A turning head hangs on a steel upright, a plate 90 wide, 10 thick and 181 high, which bends too easily fore and aft and twists. This part stiffens it from the front.

Measured from the top of the base plate and the upright's centre line:

- It stands on the base and against the upright's front face; both are mild steel.
- Four M8 threads go through the upright at ±34, at heights 148 and 169. Keep them clear; the stiffening must reach past them.
- A 15 mm thick rib, 150 high, meets its front on the centre line. The rib's rear edge is 21 mm ahead of the upright.
- Load: 50 N of work held 284 mm ahead of the upright, and 11 N m of twist about the spindle, 237 above the base.
- Abrasive dust.
- 50 a year.

A flat plate is weak in bending and in twist, and closing it into a box cures both. I bend a channel from 3 mm S235 sheet and weld its open side to the upright. It needs two bends and no tooling, and it welds to its neighbours without trouble.

It is 50 mm wide, so its sides stand at ±25 and clear the M8 threads at ±34. The depth of 21 mm brings its face to the rib. With the channel, the upright's second moment fore and aft rises from 90 × 10³ / 12 = 7,500 mm⁴ to about twelve times that, since the thin front wall lies 20 mm from the common centre.

The height is the upright's full 181 mm, 12 above the upper screws, so the load enters where the section is already closed. The inside bend radius is 3 mm, equal to the thickness.

The part in CadQuery (millimetres):

```python
"""Pedestal channel."""

import cadquery as cq

CENTRE_HEIGHT = 250
HEAD_PLATE_WAIST = 56
FOOT_THICK = 13
WEB_HEIGHT = CENTRE_HEIGHT - HEAD_PLATE_WAIST - FOOT_THICK
CHANNEL_WIDTH, CHANNEL_DEPTH, CHANNEL_THICK, CHANNEL_RADIUS = 50, 21, 3, 3
CHANNEL_HEIGHT = WEB_HEIGHT  # the box section runs up past all four screws of the head plate

inside = (
    cq.Workplane("XY")
    .box(
        CHANNEL_WIDTH - 2 * CHANNEL_THICK,
        CHANNEL_DEPTH - CHANNEL_THICK,
        CHANNEL_HEIGHT,
        centered=(True, False, False),
    )
    .faces("<Y")
    .edges("|Z")
    .fillet(CHANNEL_RADIUS)
    .translate((0, CHANNEL_THICK, 0))
)

channel = (
    cq.Workplane("XY")
    .box(CHANNEL_WIDTH, CHANNEL_DEPTH, CHANNEL_HEIGHT, centered=(True, False, False))
    .faces("<Y")
    .edges("|Z")
    .fillet(CHANNEL_RADIUS + CHANNEL_THICK)
    .cut(inside)
)

result = channel
```
